Thirty tapes of 8 mm lie side by side at a pitch of 15 mm, and the cover film of each has to be pulled off. Three equal wheels in a row on one driven shaft do this, ten lanes to a wheel. You design the wheel.

From its front end, the lanes' middles are at 7.5 mm and then every 15 mm; the next wheel starts at 150 mm. The shaft is bright steel bar of 22 mm. Over each lane a steel roller, 18 mm across and 6 mm wide, presses the film on the wheel with 12.1 N. The roller's axis stands 24 mm from the shaft's. The walls of the fingers that hold the rollers come within 18.4 mm of the shaft's axis.

The film must be drawn with more than 1.3 N, yet slip at no more than about 1.9 N while its tape stands still. Neighbouring films must not stray into each other's lanes. The shaft turns at up to 60 rpm, at 10 to 35 °C. Quantity: 900 a year.

The film has to slip under a roller load of 12.1 N at less than 1.9 N, which asks for a friction coefficient below 0.16. Acetal should give 1.5 to 1.9 N; that is to be tested.

The wheel is turned from rod and reamed. A mould for 900 a year would have to part along the axis, and its seam would cross every groove just where the film runs.

Each lane has a groove 7 mm wide and 30 mm across, which leaves the 6 mm roller 0.5 mm on each side. The lands between them are 33 mm across, so their flanks stand 1.5 mm high and keep the films apart. They pass the fingers' walls with 1.9 mm to spare.

The bore is 21.9 mm and is shrunk on the 22 mm shaft, with no key or screw under the grooves. Warming the wheel by 80 °C opens it by 21.9 x 0.00011 x 80 = 0.19 mm, enough to slide it on. At 149.9 mm long it leaves a 0.1 mm gap to the next wheel.

The model, in OpenSCAD:

```openscad
// Film wheel 8 left.

$fn = 96;

LANE_PITCH = 15;
WHEEL_D = 30;
WHEEL_LAND_D = 33;
WHEEL_LAND = 8;
WHEEL_SEAT_D = 22;
WHEEL_BORE = WHEEL_SEAT_D - 0.1;
WHEEL_CHAMFER = 0.4;
GROOVES = 10;

// Where each groove of a film wheel starts and ends.
function wheel_grooves(count) =
    [for (k = [0 : count - 1]) [k * LANE_PITCH + WHEEL_LAND / 2, (k + 1) * LANE_PITCH - WHEEL_LAND / 2]];

// Each lane's cover film runs in a groove of its own. The nip draws it with 1.5 to 1.9 N, and slips where the tape stands.
module film_wheel(count) {
    front = 0.05;
    rear = count * LANE_PITCH - 0.05;
    bore = WHEEL_BORE / 2;
    r = WHEEL_D / 2;
    land = WHEEL_LAND_D / 2;

    grooves = [for (z = wheel_grooves(count)) each [[land, z[0]], [r, z[0]], [r, z[1]], [land, z[1]]]];

    rotate_extrude()
        polygon(concat(
            [[bore, front], [land - WHEEL_CHAMFER, front], [land, front + WHEEL_CHAMFER]],
            grooves,
            [[land, rear - WHEEL_CHAMFER], [land - WHEEL_CHAMFER, rear], [bore, rear]]
        ));
}

film_wheel(GROOVES);
```
